This is the lower of two frame plates, 41 mm apart, that hold a spraying drone's four arms; each arm puts 2.3 kN into it in-plane, a hard landing 61 N m at a leg socket; 500 a year. From the centre, x forward, it takes M4 screws for arm clamps 54 mm wide at 80 and 127 mm along the four diagonals, 22.5 mm to each side; M4 screws for leg sockets at (±47, ±99.4), (±55, ±91.4) and (±55, ±107.4); M3 screws at (±30, 0) and (0, ±30), 2.9 mm tapping screws at (±84, 0) and (0, ±66); and, at x = -45 and 68, a 21 x 43 mm way through for plugs, with M4 clinch nuts of 5.4 mm shank at y = ±29. The shell leaves 226 mm square, corners cut 138 mm from the centre, and its 12 mm screw posts rise past the plate at (±103, ±42).

Everything here is an outline and holes in one plane, so the plate is cut from 3 mm aluminium 6061-T6 sheet with no bends, then tumbled and lacquered black. Across a clamp's two screw holes, 45 mm of width is left; 2.3 kN over 45 x 3 mm gives 17 MPa. Round the sockets, the landing moment needs a drop test.

The outline follows the clamps: four tips, each 54 mm wide, ending 132 mm out on the diagonals, 5 mm past the last screws. Between the tips the front and rear edges draw in to x = ±94, which leaves about 3 mm to the shell's posts. Corners are rounded to 4 mm.

M4 screws get 4.5 mm holes and the smaller ones 3.4 mm, so twelve socket screws and sixteen clamp screws all find their threads. The clinch nuts are pressed into 5.4 mm holes, since nobody can hold a loose nut there once the frame is closed.

The part in CadQuery (millimetres):

```python
"""Bottom plate."""

import math
import cadquery as cq

ARM_Z = 443
ARM_ANGLES = (45, 135, 225, 315)
SIDES = (1, -1)
CORNERS = [(sx, sy) for sy in SIDES for sx in SIDES]
CLEAR = {3: 3.4, 4: 4.5, 5: 5.5}  # clearance holes
SHELL_BOSSES = [(84, 0), (-84, 0), (0, 66), (0, -66)]
LEAD_X, SERVICE_X = -45, 68  # where the battery's leads and the thin leads go in
ENTRIES = [(LEAD_X, 0), (SERVICE_X, 0)]
ENTRY_HOLE = (21, 43)
ENTRY_SCREW_Y = 29
ENTRY_SCREWS = [(x, s * ENTRY_SCREW_Y) for x, _ in ENTRIES for s in SIDES]
CLINCH_HOLE = 5.4
PLATE_T = 3
CLAMP_H, CLAMP_W, CLAMP_T, CLAMP_SCREW_Y = 20.5, 54, 10, 22.5
CLAMP_STATIONS = (80, 127)
PLATE_Z = CLAMP_H + PLATE_T
PLATE_WAIST, PLATE_SIDE = (94, 46), (30, 104)
STANDOFFS = [(30, 0), (0, 30), (-30, 0), (0, -30)]
LEG_X = 55
SPLAY = 19
SKID_Y = 238
CUSHION_D = 34
SKID_Z = CUSHION_D / 2
LEG_RISE = (ARM_Z - PLATE_Z - SKID_Z) / math.cos(math.radians(SPLAY))
SOCKET_Y = SKID_Y - LEG_RISE * math.sin(math.radians(SPLAY))
SOCKET_SCREWS = [(-8, 0), (0, 8), (0, -8)]


def both_sides(half):
    return [*half, *[(x, -y) for x, y in reversed(half)]]


def turned_by(point, angle):
    c, s = math.cos(math.radians(angle)), math.sin(math.radians(angle))
    return point[0] * c - point[1] * s, point[0] * s + point[1] * c


CLAMP_SCREWS = [turned_by((x, sy * CLAMP_SCREW_Y), a) for a in ARM_ANGLES for x in CLAMP_STATIONS for sy in SIDES]
LEG_SCREWS = [(sx * (LEG_X + x), sy * (SOCKET_Y + y)) for sx, sy in CORNERS for x, y in SOCKET_SCREWS]


def frame_outline():
    tip = CLAMP_STATIONS[1] + CLAMP_T / 2
    near, far = (turned_by((tip, s * CLAMP_W / 2), 45) for s in (-1, 1))
    quarter = [PLATE_WAIST, near, far, (PLATE_SIDE[0] + 8, far[1]), PLATE_SIDE]
    return both_sides([*quarter, *[(-x, y) for x, y in reversed(quarter)]])


entry_holes = (
    cq.Workplane("XY")
    .pushPoints(ENTRIES)
    .rect(*ENTRY_HOLE)
    .extrude(PLATE_T)
    .edges("|Z")
    .fillet(4)
)

result = (
    cq.Workplane("XY")
    .polyline(frame_outline())
    .close()
    .extrude(PLATE_T)
    .edges("|Z")
    .fillet(4)
    .faces(">Z")
    .workplane(origin=(0, 0, 0))
    .pushPoints(CLAMP_SCREWS + LEG_SCREWS)
    .hole(CLEAR[4])
    .pushPoints(STANDOFFS + SHELL_BOSSES)
    .hole(CLEAR[3])
    .pushPoints(ENTRY_SCREWS)
    .hole(CLINCH_HOLE)
    .cut(entry_holes)
)
```
